A fitter sets a robot's elbow joint to zero by eye before the encoder is told where it stands. Two identical marks, one on each side of the joint, line up when the forearm stands square to the lower arm, which is the joint's zero.

- Places: flat faces on castings painted yellow. The smaller face is 38 x 19 mm.
- The marks sit about 165 mm from the joint's axis, with some 11 mm between their facing edges. One face lies 42 mm behind the other, so they are sighted square on.
- Reading to about 0.1°, which is 0.3 mm at that radius.
- No load; oil, dust and wiping.
- 800 a year, at pennies each.

A line cut into the casting would fill with paint, so the mark is a separate piece glued on after painting. Blackened steel stands out against yellow.

I laser cut it from 0.76 mm DC01 sheet. The beam cuts the outline and the notch together, so the notch needs no second set-up. Tumbling takes off the burr that would blur its edge.

The strip is 32 x 8 mm. It fits the 38 x 19 mm face with a margin, and its long straight edge helps the fitter glue it level. The pointer is a V notch, 3 mm wide and 2.6 mm deep, with a 0.3 mm radius at its root. The eye can centre two such points to a few tenths of a millimetre, which is what 0.1° asks, but only where both lie in one plane. The piece is symmetrical, so one shape serves both sides of the joint.

Sighted by eye alone, the marks miss the 0.1°. Across the 42 mm between their faces, a line of sight 0.4° off square shifts them by 0.3 mm, and one 2° off by 1.5 mm, or 0.5° at the joint. So the fitter stands a 75 mm try square on the rear mark, with the blade's edge at the notch, sights along that edge until it shrinks to a point, and reads the front notch against the point. The edge passes some 11 mm clear of the front notch, so seen aslant it misleads too. But an eye that catches 0.3 mm of slant over its 75 mm is within 0.23° of square, which shifts the marks by 0.17 mm, or 0.06° at the joint. The square has only half the strip to stand on, 16 mm, so the fitter wipes both and presses it down there: 0.05 mm of dirt under one end would lean the edge by 0.13 mm at the front mark.

Nothing sets the strips sideways on the cast faces either, and 1 mm there is 0.35°. So the front mark is glued last, to the same square, with the joint held at its measured zero. The 38 mm face leaves it 3 mm to either side for that, or 1° at the joint.

The model, in CadQuery:

```python
"""Zero mark."""

import cadquery as cq

t = 0.76
ZERO_MARK = [(-16, -4), (16, -4), (16, 4), (1.5, 4), (0, 1), (-1.5, 4), (-16, 4)]  # the elbow joint is at zero when the notches of two are in line along a try square on the rear one; the front one is glued last, to the same square

result = (
    cq.Workplane("XY")
    .polyline(ZERO_MARK)
    .close()
    .extrude(t)
    .edges(cq.selectors.NearestToPointSelector((0, 1, t / 2)))
    .fillet(0.3)
)
```
